Rain gets into our drone's open arms, and it must not run on into the hub. Design the plug that stops it.

It sits in an aluminium tube with a 25.4 mm bore, 50 mm from the tube's inner end, and is pushed in by hand before the tube is fitted. Six leads pass through it along the tube. Measured from the tube's axis, four power leads of 4 mm lie at y ±4.2, z ±4, and two signal leads of 2.5 mm at y 0, z ±7. They are threaded through later, without their connectors.

There is no pressure, only splashes, vibration and outdoor temperatures. Nothing else holds the plug in place. Each craft has four arms, which makes 240 a year.

The plug has to seal against the tube and round six leads, and hold itself by friction, so it is rubber: EPDM, which stands weather well.

A plain disc is enough, and laser cutting from 8 mm sheet needs no mould. It is 26.2 mm across, 0.8 mm more than the bore. That squeeze holds it in place and also presses its holes shut round the leads. The holes can therefore have the leads' own sizes, 4 and 2.5 mm, and the leads can still be pushed through.

The holes are drilled in a jig after cutting. The thinnest rubber, between a signal lead and a power lead, is 1.9 mm. The 8 mm length keeps the disc from tipping in the tube when the leads are pulled.

CAD program (CadQuery, mm):

```python
"""Stub bung, drawn lying flat: the tube runs along z, and the leads' y and z in the brief are x and y here."""

import cadquery as cq

BUNG_T = 8
BUNG_D = 26.2
LANE_Z, SIGNAL_Z = 4, 7  # the power and signal leads, over and under the arm's axis
LANE = 4.2
POWER_D = 4
SIGNAL_D = 2.5


def corners(x, y):
    return [(-x, -y), (x, -y), (x, y), (-x, y)]


BUNG_HOLES = ((corners(LANE, LANE_Z), POWER_D), (((0, SIGNAL_Z), (0, -SIGNAL_Z)), SIGNAL_D))

bung = cq.Workplane("XY").circle(BUNG_D / 2)
for places, d in BUNG_HOLES:
    bung = bung.pushPoints(places).circle(d / 2)

result = bung.extrude(BUNG_T)
```
